The pedestal of an outdoor robot has a hollow wing on each side, made of 2 mm aluminium sheet and open to the rear. A flat back panel closes it on a foam seal. The panel needs a firm point to pull against at each wing, and that point is your part.

Seen from the rear, with the wing's outer end as datum, the hollow begins 2 mm in. It is 46 mm high, with 2 mm radii in its corners, and runs on inward into the pedestal. The panel's M4 screw comes in 13 mm from the outer end, at half height. Your part must lie flush with the wing's rear edge, and cables and lamp nuts need the space more than 10 mm ahead of it.

The only load is the screw's pull on the foam. It will be welded in and painted with the shell. Quantity: 400 a year.

The 2 mm shell is too thin to hold an M4 thread, so the wing gets a small plate of 4 mm sheet, which gives the screw nearly six turns. 5052-H32 suits welding to the aluminium shell.

The plate is 45.5 mm high, so it spans the hollow and can be welded to the upper, lower and outer walls. It is 22 mm wide, which puts the thread in its exact middle, 11 mm from the outer wall. It is therefore the same either way round and fits both wings, and nobody can weld it in the wrong way. The corners have 3 mm radii and clear the 2 mm bends of the shell. The full 46 mm of height would leave no clearance: a bent hollow can easily come out 0.3 mm low, and the plate then wouldn't go in. At 45.5 mm it still has 0.2 mm to spare there; in a true hollow the welds bridge a gap of 0.25 mm above and below.

Outline and hole are cut by laser in one go, and the hole is then tapped. No bend or other machining is needed.

The part in CadQuery (millimetres):

```python
"""Wing lug. Welded into the rear of a wing; the back is screwed to it.

The origin is on the screw's axis, on the plate's front face; z points to the rear.
WING_Y (the wing's outer end) and SHELL_SCREW_Y are measured from the pedestal's middle, WING_Z from its foot.
"""

import cadquery as cq

SHELL_T = 2
WING_Y = 145
WING_Z = (54, 104)
SHELL_SCREW_Y = 132
STAND_T = 4
LUG_PLAY = 0.5  # in height, for a hollow that is bent a little low

lug = (
    cq.Workplane("XY")
    .rect(2 * (WING_Y - SHELL_T - SHELL_SCREW_Y), WING_Z[1] - WING_Z[0] - LUG_PLAY - 2 * SHELL_T)
    .extrude(STAND_T)
    .edges("|Z")
    .fillet(3)
    .faces(">Z")
    .workplane()
    .hole(4)
)

result = lug
```
